Where a steel handle is riveted to a tempered glass lid, metal must never touch glass. This piece keeps them apart on the upper side.

- The glass is 4 mm thick, with an 8 mm hole.
- A 6 mm rivet shoulder passes through the hole's middle. It holds the handle's foot 1.6 mm above the glass, whatever lies between.
- The foot is 4 mm thick and 15 mm wide, and ends 7.5 mm past the rivet's axis. Its long sides are fully round, so its underside is flat over the middle 11 mm.
- Seal the hole against steam and stop the handle from rattling.
- Keep the rivet off the wall of the hole.
- Stay springy at 180 °C and be safe near food.
- Two to a lid, 100,000 a year.

Post-cured, food-grade silicone stays springy at oven heat, and a simple press mould makes it.

The disc is 13 mm across, so it stays within the foot's width and tip. It is 2 mm thick when free. The rivet leaves 1.6 mm, a squeeze of 20 %, which seals and takes up rattle without crushing the rubber. Under the foot's round sides the disc's outer 1 mm is squeezed less, but the flat still presses fully on a ring at least 1.5 mm wide around the hole.

A collar below fills the ring between rivet and glass: 8 mm outside, 6 mm inside, with a 1 mm wall. It reaches 3 mm into the 4 mm hole. The last 1 mm stays free, so the collar does not push out under the glass.

Both diameters step one way only, so the mould needs two plates and parts at the flat upper face. Any flash there is hidden under the foot.

The model, in CadQuery:

```python
"""Pad."""

import cadquery as cq

pad_d, pad_t = 13, 2
shoulder_d = 6
glass_hole_d = 8
collar_h = 3

result = (
    cq.Workplane("XY")
    .circle(pad_d / 2)
    .extrude(pad_t)
    .faces("<Z")
    .workplane()
    .circle(glass_hole_d / 2)
    .extrude(collar_h)
    .faces("<Z")
    .workplane()
    .hole(shoulder_d)
)
```
